Below the clamp of a bicycle cradle, a horizontal steel tongue 4 mm thick reaches towards the 45 mm pole, and this piece lies between the two so that the cradle can lean on the pole without scratching it. Measured from the pole's axis, the tongue's end is 33.5 mm wide, starts 37 mm in front, is hollowed on the left to a 24.5 mm radius and is open to the right, where the pole comes in sideways; its corners are rounded to 1.6 mm, and it has two 4 mm holes, 9 mm to each side and 31 mm in front. The push is up to 680 N, the piece must slide on the pole when the height is set, and 40,000 are needed a year.

Between the hollowed steel and the pole there are 2 mm, so the piece becomes a shoe with a 2 mm wall there, moulded in PA6, which slides well and is tough. The steel backs the wall over its 4 mm thickness. Only the left half of the front bears, about 13 mm wide up to the steel's rounded corner, so 680 / (4 × 13.1) gives 13 MPa, which nylon stands easily.

The shoe is 38 mm wide and 7 mm high. It covers the tongue's top and sides and is open below and in front, so it drops on from above and leaves the mould without a slide. Its mouth flares to the right like the tongue, to let the pole in.

Two 3.8 mm pegs pass through the holes and are hot-staked underneath into heads 7.5 mm across. That needs no screws.

CAD program (CadQuery, mm):

```python
"""Saddle. Its pegs are hot-staked under the tongue."""

from math import cos, radians, sin, sqrt, tan
import cadquery as cq

POLE_D = 45
CAST_DRAFT = 3
DISC_T = 4
SADDLE_W, SADDLE_H, SADDLE_Y = 38, 7, -36
TOE_W, SADDLE_WALL = 33.5, 2  # the tongue's wide end under the saddle
PEG_D = 3.8
STAKE_D = 7.5
STAKE_H = 1.5
PEGS = [(9, -31), (-9, -31)]
TOE_R = POLE_D / 2 + SADDLE_WALL
TAPER = 0.6


def toe_plan(width, y, r, corner_r):
    """A block from y up to the pole's mouth: a half round on the left, flaring to the right, where the pole goes in."""
    x = width / 2
    outline = (
        cq.Workplane("XY")
        .moveTo(-x, y)
        .lineTo(x, y)
        .lineTo(x, -r - x * tan(radians(CAST_DRAFT)))
        .lineTo(0, -r)
        .threePointArc(
            (-r * sin(radians(20)), -r * cos(radians(20))),
            (-x, -sqrt(r**2 - x**2)),
        )
        .close()
    )
    return cq.Sketch().face(outline.val()).vertices("<X or >X").fillet(corner_r)


def saddle_moulding(peg_l):
    """A shoe over the end of the tongue, which leans on the pole; it is open to the right."""
    top = DISC_T / 2 + SADDLE_WALL
    body = (
        cq.Workplane("XY", origin=(0, 0, top - SADDLE_H))
        .placeSketch(toe_plan(SADDLE_W, SADDLE_Y, POLE_D / 2, 1))
        .extrude(SADDLE_H, taper=TAPER)
    )
    # the pocket is drawn at its wide lower end and narrows up to the tongue's top
    draft = SADDLE_H * tan(radians(TAPER))
    pocket = (
        cq.Workplane("XY", origin=(0, 0, DISC_T / 2 - SADDLE_H))
        .placeSketch(
            toe_plan(TOE_W + 0.4 + 2 * draft, 2 * SADDLE_Y - draft, TOE_R - draft, 1 + draft)
        )
        .extrude(SADDLE_H, taper=TAPER)
    )
    pegs = (
        cq.Workplane("XY", origin=(0, 0, DISC_T / 2))
        .pushPoints(PEGS)
        .circle(PEG_D / 2)
        .extrude(-peg_l, taper=TAPER)
    )
    return body.cut(pocket).union(pegs)


stakes = (
    cq.Workplane("XY", origin=(0, 0, -DISC_T / 2 - STAKE_H))
    .pushPoints(PEGS)
    .circle(STAKE_D / 2)
    .extrude(STAKE_H)
)

result = saddle_moulding(DISC_T).union(stakes)
```
